- Job: give a swinging weight arm its end stop and the anchor for its damping strut.
- Datum: the arm's pivot, with x along the arm toward the weight and y across it.
- Arm: steel, 60 mm wide, rounded about the pivot. This part is fixed flat on its inner face.
- Pivot bush: a 40 mm collar stands out of that face.
- Room: the machine's side plate is 15 mm from the arm.
- Stop: a 16 mm round post, 14 mm high, on the side plate. It must be met at x −32, y −40.
- Strut: a ball stud with 10 mm of M8 thread at x −12, y −58; 100 N.
- Load: 74 N m about the pivot if the arm lands on its stop unlatched.
- 400 a year, outdoors.

Everything happens in one plane, so a flat plate is enough: 10 mm S235, laser-cut, tapped and welded to the arm.

Ten millimetres fits the strut stud's full thread and leaves 5 mm to the side plate. It also overlaps the stop post by 9 mm.

The rear edge is straight at x −32, where it meets the post. With a lever of 40 mm, 74 N m becomes 1.85 kN. The contact lies about 21 mm beyond the arm's rounded end, but the plate takes the push in its own plane, so it hardly bends.

A 41 mm hole clears the bush's collar by 0.5 mm all round. Below the stop edge the outline runs on round the M8 hole, with 12 mm of metal under it, then slopes back up to the arm. The plate is flat and tapped right through, so one shape serves both sides of the machine.

CAD program (OpenSCAD, mm):

```openscad
// Arm lug.

$fn = 96;

ARM_LUG_T = 10;
STRUT_LUG = [-12, -58];
LUG_TIP = 16;
BORE_R = 20.5;
STRUT_HOLE_D = 8;
eps = 0.1;

function unit(v) = v / norm(v);

// Arc that rounds the convex corner p between its neighbours, counterclockwise.
function corner_arc(before, p, after, r, steps = 24) =
    let (
        a = unit(before - p),
        b = unit(after - p),
        half = acos(a * b) / 2,
        centre = p + unit(a + b) * r / sin(half),
        start = atan2(a[0], -a[1]),
        sweep = 180 - 2 * half
    )
    [for (i = [0 : steps])
        let (t = start + sweep * i / steps)
        centre + r * [cos(t), sin(t)]];

// A convex face through corners [x, y, radius], counterclockwise.
module outline(points) {
    n = len(points);
    xy = [for (p = points) [p[0], p[1]]];
    polygon([
        for (k = [0 : n - 1])
            each corner_arc(xy[(k + n - 1) % n], xy[k], xy[(k + 1) % n], points[k][2])
    ]);
}

module holes(places, d) {
    for (p = places)
        translate([p[0], p[1], -eps])
            cylinder(h = ARM_LUG_T + 2 * eps, d = d);
}

module lug() {
    x = STRUT_LUG[0];
    y = STRUT_LUG[1];
    difference() {
        linear_extrude(height = ARM_LUG_T)
            outline([
                [-32, 30, 26],
                [-32, y + 6, 8],
                [x - 6, y - LUG_TIP, 10],
                [x + 18, y - LUG_TIP, 10],
                [44, -22, 10],
                [44, 30, 6]
            ]);
        holes([[0, 0]], 2 * BORE_R);
        holes([STRUT_LUG], STRUT_HOLE_D);
    }
}

lug();
```
